- A panel in a welding cart that ties the free end of a tool rack to the two long rails under the table.
- Datum: the outer face of the rack's end flange, the cart's middle and the floor.
- Rack: 9 mm holes 288 mm to each side of the middle, 638 mm high.
- Long rails: inner faces 676.4 mm apart. Each has 9 mm holes 18 mm out from the datum face, 814 and 836 mm high. The rails' top flanges begin at 896 mm.
- A 13 mm cable passes round the panel's front edge between 670 and 750 mm high, its centre about 335 mm from the middle.
- Load: it steadies the rack and takes no share of the table load.
- Earth: the cart's frame is earthed through its bolted joints, so the faces that meet the rack and the rails must be bare steel.
- One per cart, 200 a year, in a dusty shop.

The panel only steadies its neighbours, so 1.9 mm mild steel sheet is enough. It is cut by laser, bent twice and powder-coated, with the faces that meet the rack and the rails masked to keep the earth path; at 200 a year no press tool is needed.

The web lies flat on the rack's end flange and reaches from 620 to 885 mm high. That leaves 11 mm under the rails' top flanges. Its sides are bent into two ears, 33 mm deep, whose outer faces are 676.4 mm apart and meet the rails' inner faces. Two holes in each ear stop it from pivoting on one screw.

The ears begin only at 798 mm. Below that the panel is 624 mm wide, so its edge stands 312 mm from the middle. The cable's near side is at about 328 mm and passes with 16 mm to spare. A panel of full width would cut across its path.

CAD program (build123d, mm):

```python
"""Upper divider. Ties the rack's end flange to the long rails; the web's back lies on that flange, at x = 0."""

from build123d import *

FRAME_Y = 346
LEG_T = 4.76
LEG_HOLES = (28, 58)  # from the leg's corner
SHEET_T = 3.04
PANEL_T = 1.9
INNER_Y = FRAME_Y - LEG_T
RACK_SCREW_Z = 638
DIVIDER_X = 13
DIVIDER_Y = 312
UPPER_DIVIDER = (620, 798, 885, 33)  # z from, z of its ears, z to, flange
UPPER_DIVIDER_SCREWS = [(33, 814), (33, 836)]
CLEAR = {2: 2.4, 3: 3.4, 4: 4.5, 5: 5.5, 6: 6.6, 8: 9, 12: 13}
ADD, CUT = Mode.ADD, Mode.SUBTRACT


def oblong(x0, x1, y0, y1, r=0):
    return [(x0, y0, r), (x1, y0, r), (x1, y1, r), (x0, y1, r)]


def outline(points):
    """A face from its corners (x, y) or (x, y, radius)."""
    if sum(a[0] * b[1] - a[1] * b[0] for a, b in zip(points, points[1:] + points[:1])) < 0:
        points = points[::-1]
    face = Face(Wire.make_polygon([p[:2] for p in points]))
    for x, y, r in (p for p in points if len(p) > 2 and p[2]):
        face = face.fillet_2d(r, [face.vertices().sort_by_distance((x, y, 0))[0]])
    return face


def pad(points, z0, z1, on=Plane.XY, mode=ADD):
    """Extrudes an outline from z0 to z1 of the plane."""
    extrude(on.offset(z0).location * outline(points), z1 - z0, on.z_dir, mode=mode)


def rounds(d, z0, z1, at=((0, 0),), on=Plane.XY, mode=ADD):
    with BuildSketch(on.offset(z0)) as sketch:
        with Locations(*at):
            Circle(d / 2)
    extrude(sketch.sketch, z1 - z0, on.z_dir, mode=mode)


def holes(d, z0, z1, at=((0, 0),), on=Plane.XY):
    rounds(d, z0, z1, at, on, CUT)


def channel_section(x0, x1, depth, t):
    """Sheet bent twice: the web's outside on y = 0, the flanges toward -y."""
    return [(x0, -depth), (x0 + t, -depth), (x0 + t, -t, t), (x1 - t, -t, t), (x1 - t, -depth), (x1, -depth), (x1, 0, 2 * t), (x0, 0, 2 * t)]


def rack_screws():
    return [way * (FRAME_Y - LEG_HOLES[1]) for way in (-1, 1)]


def upper_divider_screws():
    """In its flanges: from the web's back, height."""
    return [(x - DIVIDER_X - PANEL_T, z) for x, z in UPPER_DIVIDER_SCREWS]


low, ear, high, flange = UPPER_DIVIDER
half = INNER_Y - SHEET_T
with BuildPart() as part:
    pad([(-p[1], p[0], *p[2:]) for p in channel_section(-half, half, flange, PANEL_T)], ear, high)
    pad(oblong(0, PANEL_T, -DIVIDER_Y, DIVIDER_Y), low, ear)
    holes(CLEAR[8], 0, PANEL_T, [(y, RACK_SCREW_Z) for y in rack_screws()], Plane.YZ)
    holes(CLEAR[8], -half, half, upper_divider_screws(), Plane.XZ)

result = part.part
```
